- Supports the fixed end of a vacuum capacitor, and passes its current to a movable strap above it.
- Datum: centre of the capacitor's end face. The capacitor, 55 mm across, lies ahead of it.
- The end face has one M6 thread at its centre.
- An insulating post with an M5 thread stands 20 mm behind. A 2 mm spark-gap plate lies on it; the plate's top is the landing, 40 mm below the axis.
- The strap pivots and slides on an M5 screw 20 mm ahead and 37 mm above the axis. That screw is turned from above, with no room for a spanner below.
- The earthed cover is 68 mm above the axis; keep 15 mm from it.
- 31.6 A rms at 13.56 MHz, up to 3.4 kV rms to earth. Capacitor mass 0.77 kg.
- Post and capacitor positions vary by up to 1 mm, and neither ceramic may be strained.
- Make 200 a year.

Three screws in three planes suggest one Z-shaped strip: a foot back to the post, an upright on the capacitor, and a tongue forward over it. It is laser cut from 2 mm half-hard copper, 30 mm wide, and folded twice.

To keep strain out of the ceramics the holes are roomy: 8 mm for the M6 screw and 7 mm for the M5, which gives 1 mm of play all round. The thin upright can also flex along the capacitor's axis.

The tongue's top is 37 mm above the axis, and its underside clears the capacitor by 7.5 mm. A 6.4 mm hole takes an M5 clinch nut, so the pivot screw works from above alone. The end corners are rounded to 6 mm, because sharp ones invite corona at 3.4 kV. The part is tumbled, then plated with 20 µm of silver, over one skin depth.

CAD program (build123d, mm):

```python
"""Tap bracket. Carries the fixed end of the capacitor, C2, and the tap strap's pivot above it.

The origin is the centre of C2's end face; y points up, and z to the rear, away from C2.
"""

from build123d import *

PANEL_H = 150
PANEL_T = 4
MID = PANEL_H / 2
C1_X = -37
C2_X = 102
AXIS_Z = 77
T = 2  # sheet, and its inside bend radius
WALL_H = 140
FLOOR_Z = MID - WALL_H / 2
DIVIDER_Y = 78
CLINCH_HOLE = {3: 4.2, 4: 5.4, 5: 6.4}
CAP_Y = DIVIDER_Y + 69
SETTING = {5: 7, 6: 8}  # roomy holes, so that a capacitor's fixed end is bolted without strain
C1_L = 140
C2_L = 115
POST_D, POST_H, POST_BACK = 20, 30, 20
POST_Z = FLOOR_Z + POST_H
STRAP_W = 30
CORNER = 6
TAP_Z = 114
TAP_FORWARD = 20
UP = Rot()
FRONT = Rot(90, 0, 0)
REAR = Rot(-90, 0, 180)
CAP_ENDS = [Pos(x, CAP_Y + length, AXIS_Z) * REAR for x, length in ((C1_X, C1_L), (C2_X, C2_L))]
TAP_PIVOT = Pos(C2_X, CAP_Y + C2_L - TAP_FORWARD, TAP_Z)


def holes(at, places, d, depth=PANEL_T):
    """Holes at places of the product, in the piece that stands at `at`."""
    with Locations(*[at.inverse() * p for p in places]):
        Hole(d / 2, depth)


def folded(plane, width, *corners, t=T, r=None):
    """Sheet folded square along a middle line, with an inside radius of r or one thickness."""
    with BuildPart() as sheet:
        with BuildSketch(plane):
            with BuildLine(mode=Mode.PRIVATE) as middle:
                here, *bends, end = map(Vector, corners)
                for corner, after in zip(bends, [*bends[1:], end]):
                    into, out = (((r or t) + t / 2) * leg.normalized() for leg in (corner - here, after - corner))
                    Line(here, corner - into)
                    here = corner + out
                    TangentArc(corner - into, here, tangent=into)
                Line(here, end)
            for side in (Side.LEFT, Side.RIGHT):
                make_face(middle.wire().offset_2d(t / 2, side=side).edges())
        extrude(amount=width / 2, both=True)
    return sheet.part


def round_ends(builder, across, along, radius=CORNER):
    """Rounds the corners at both ends of a conductor, against corona."""
    corners = builder.edges().filter_by(across).group_by(along)
    fillet(corners[0] + corners[-1], radius)


top, foot = TAP_Z - AXIS_Z - T / 2, POST_Z - AXIS_Z + 1.5 * T
with BuildPart() as bracket:
    add(folded(Plane.YZ, STRAP_W, (top, -TAP_FORWARD - POST_D / 2), (top, T / 2), (foot, T / 2), (foot, POST_BACK + POST_D / 2)))
    round_ends(bracket, Axis.Y, Axis.Z)
    Hole(SETTING[6] / 2, T)
    holes(UP, [Pos(0, foot, POST_BACK) * FRONT], SETTING[5])
    holes(CAP_ENDS[1], [TAP_PIVOT], CLINCH_HOLE[5])

result = bracket.part
```
